A 5.7 mm lead leaves a solar panel's junction box through a notch in the end wall. Something must close the notch above the lead and hold the lead fast. Measure from the lead's centre line, at the wall's outer face.
- The box is of glass-filled PBT. Its wall is 1.6 mm thick, and the notch is 9 mm wide at the centre line, widening by 1° a side up to the rim, 8 mm higher.
- Below the centre line, a saddle 4.5 mm deep already grips the lower half of the jacket in a 5.1 mm bore.
- A lid lies on the rim. A terminal begins 15 mm inside.
- Liquid silicone is poured in to 7 mm above the centre line and must not run out.
- Outside, the lead bends sideways at 33 mm radius and gets pulled when plugs are joined. Its soldered and welded joints must not feel this.
- −40 to 85 °C, 30 years, flame-retardant.
- 2,000,000 needed each year.

Two jobs meet here: a dam for the potting and a grip on the lead. A plate as thick as the wall, 1.6 mm, fills the notch and matches its 1° sides, so it seats as it is pushed down. It stops 0.2 mm under the rim, clear of the lid, and 0.8 mm above the silicone.

Behind the plate, a half-round shell carries the grip to the saddle's full depth of 4.5 mm. Its bore narrows to 5.1 mm over a land 2.1 mm long, which presses 0.3 mm into the jacket all round once the saddle does the same from below. The mouth flares to 6.7 mm at the outer face, so that the bending lead meets no sharp edge. Around the land the shell is about 1.9 mm thick, close to the plate's thickness, which suits moulding.

I mould it in the box's own material, PBT-GF30 V0, because the two are welded by ultrasound and like plastics fuse. The weld needs no screws, but plain faces couldn't be relied on to close the seam: they would meet flat, with nothing proud for the ultrasound to melt first. So a pointed ridge 0.5 mm high crosses each lower face of the plate, from the bore, where it already presses on the jacket, out to the side. There it joins one 0.1 mm high that climbs the plate's side. Two more, 0.5 mm high, run under the shell and hold it down against the jacket and the lead's pull.

The side ridges enter the notch, which is 0.14 mm wider a side at the rim. On 1° sides they touch 5.7 mm above the seat, so the ultrasound must run while the clamp is driven down from there, with the box's end held in a fixture so that the notch can't spread. The lower ridges' melt, spread over the faces, is 0.07 mm thick at most, which leaves the clamp clear of the lid.

The part in CadQuery (millimetres):

```python
"""Cable clamp. x runs into the box, z up to its rim; the lead's centre line meets the wall's outer face at (-25, 0, 5)."""

from math import radians, sin
import cadquery as cq

BOX_L = 70
BOX_SHIFT = 10
BOX_H = 13
BOX_WALL = 1.6
DRAFT = 1
PLAY = 0.2
STRIP_Z = 6.3
CABLE_D = 5.7
CORE_D = 2.6
GRIP_D = 5.1
CABLE_Z = STRIP_Z - CORE_D / 2  # the core is welded under the outer terminal's pad
CLAMP_X, CLAMP_L, CLAMP_W, CLAMP_TOP, FLARE = BOX_SHIFT - BOX_L / 2, 4.5, 9, BOX_H - PLAY, 0.8
RIDGE_H, SIDE_RIDGE_H = 0.5, 0.1  # pointed, for the ultrasound to melt first
RIDGE_X = CLAMP_X + 1.3  # under the plate, where the bore already presses on the jacket


def clamp_gap():
    """The notch in the end wall, which the cable clamp fills."""
    top = CLAMP_W / 2 + (BOX_H - CABLE_Z) * sin(radians(DRAFT))
    return [(-CLAMP_W / 2, CABLE_Z), (CLAMP_W / 2, CABLE_Z), (top, BOX_H), (-top, BOX_H)]


def cable_way():
    """Between saddle and clamp: a flared mouth for the lead to bend in, then a land that bites into the jacket."""
    profile = [(0, 0), (GRIP_D + 2 * FLARE, 0), (GRIP_D, BOX_WALL), (GRIP_D, CLAMP_L - FLARE), (CABLE_D, CLAMP_L), (0, CLAMP_L)]
    return (
        cq.Workplane("XZ", origin=(CLAMP_X, 0, CABLE_Z))
        .polyline([(x, -d / 2) for d, x in profile])
        .close()
        .revolve(360, (0, 0), (1, 0))
    )


way = cable_way()
plug = (
    cq.Workplane("YZ", origin=(CLAMP_X + BOX_WALL, 0, CABLE_Z))
    .circle(CLAMP_W / 2)
    .extrude(CLAMP_L - BOX_WALL, taper=DRAFT)
)
envelope = cq.Workplane("XY", origin=(CLAMP_X, 0, CABLE_Z)).box(
    CLAMP_L, 2 * CLAMP_W, CLAMP_TOP - CABLE_Z, centered=(False, True, False)
)


def ridge(middle=0):
    """The section of a ridge on the lower faces."""
    return [(middle - RIDGE_H / 2, 0), (middle + RIDGE_H / 2, 0), (middle, -RIDGE_H)]


# Across the plate and up its sides the ridges dam the silicone; along the shell they add strength
across = (
    cq.Workplane("XZ", origin=(RIDGE_X, 0, CABLE_Z))
    .polyline(ridge())
    .close()
    .extrude(CLAMP_W / 2, both=True)
)
along = (
    cq.Workplane("YZ", origin=(CLAMP_X + BOX_WALL, 0, CABLE_Z))
    .polyline(ridge((GRIP_D + CLAMP_W) / 4))
    .close()
    .extrude(CLAMP_L - BOX_WALL - PLAY)
)
slope = cq.Plane(origin=(RIDGE_X, CLAMP_W / 2, CABLE_Z), xDir=(1, 0, 0), normal=(0, sin(radians(DRAFT)), 1))
side = (
    cq.Workplane(slope)  # rooted in the plate, and trimmed to its height by the envelope
    .polyline([(-SIDE_RIDGE_H, -SIDE_RIDGE_H), (SIDE_RIDGE_H, -SIDE_RIDGE_H), (0, SIDE_RIDGE_H)])
    .close()
    .extrude(BOX_H, both=True)
)

result = (
    cq.Workplane("YZ", origin=(CLAMP_X, 0, 0))
    .polyline(clamp_gap())
    .close()
    .extrude(BOX_WALL)
    .union(plug)
    .union(side)
    .union(side.mirror("XZ"))
    .intersect(envelope)
    .union(across)
    .union(along)
    .union(along.mirror("XZ"))
    .cut(way)
)
```
